One side of a stabilised camera's case is open, 40 mm fore and aft by 34 mm high, 26 mm from the roll axis, and must be closed against rain. The pitch motor and its arm sit on the far side and make the camera about 1,250 g mm too heavy there, which a 0.02 N m roll motor would have to hold all the time; the cover should cancel that. The case has M2.5 threads 16.5 mm ahead of the middle and 13.5 mm above and below it, and nothing may reach further than 32 mm from the axis.

The cover doubles as the counterweight, so no separate weight is needed. With only 6 mm of depth to use, it has to be dense. A 4 mm brass plate over the whole opening weighs about 46 g, and its middle lies 28 mm from the roll axis: 46 × 28 = 1,290 g mm, close to what is asked. The same plate in aluminium would give about 400.

Its outline follows the case, 40 × 34 mm with 4 mm corners, and its outer face ends 30 mm from the axis. It is cut by laser. The two 2.9 mm screw holes are drilled in a jig, as they are narrower than the plate is thick. Matt black paint keeps the brass from shining.

Laid metal on metal, the plate would let the rain in: both screws hold its front edge, so the rear edge, some 36 mm from them, would be free to gape. It is therefore bedded on a 1 mm bead of neutral-cure silicone, laid unbroken round the case's opening before the screws are tightened. At the front corners the bead passes between screw and opening, as rain can also creep in under the screws' heads. The plate is pressed down until only a thin film is left, which hardly moves its outer face, and tape holds the rear edge for a day while the silicone cures. To open the case again, the bead is cut with a thin blade, and a new one is laid.

CAD program (FreeCAD, mm):

```python
"""Camera lid. Flat, with x aft, y up and z toward the case; origin in the middle of the outer face, 30 mm from the roll axis."""

import FreeCAD as App
import Part
from FreeCAD import Vector

CLEAR = {2.5: 2.9, 3: 3.4, 4: 4.5, 5: 5.5}
CAMERA_DEPTH = 40
CAMERA_H = 34
LID_T = 4
CAMERA_LID_SCREWS = [(-16.5, 13.5), (-16.5, -13.5)]  # the silicone bead passes between them and the case's opening


def pierce(shape, holes):
    """Round holes through the lid: {diameter: places}."""
    for d, places in holes.items():
        for x, y in places:
            shape = shape.cut(Part.makeCylinder(d / 2, LID_T + 2, Vector(x, y, -1)))
    return shape


lid = Part.makeBox(CAMERA_DEPTH, CAMERA_H, LID_T, Vector(-CAMERA_DEPTH / 2, -CAMERA_H / 2, 0))
corners = [e for e in lid.Edges if e.BoundBox.ZLength > LID_T / 2]
lid = lid.makeFillet(4, corners)
lid = pierce(lid, {CLEAR[2.5]: CAMERA_LID_SCREWS})

result = lid
Part.show(result)
```
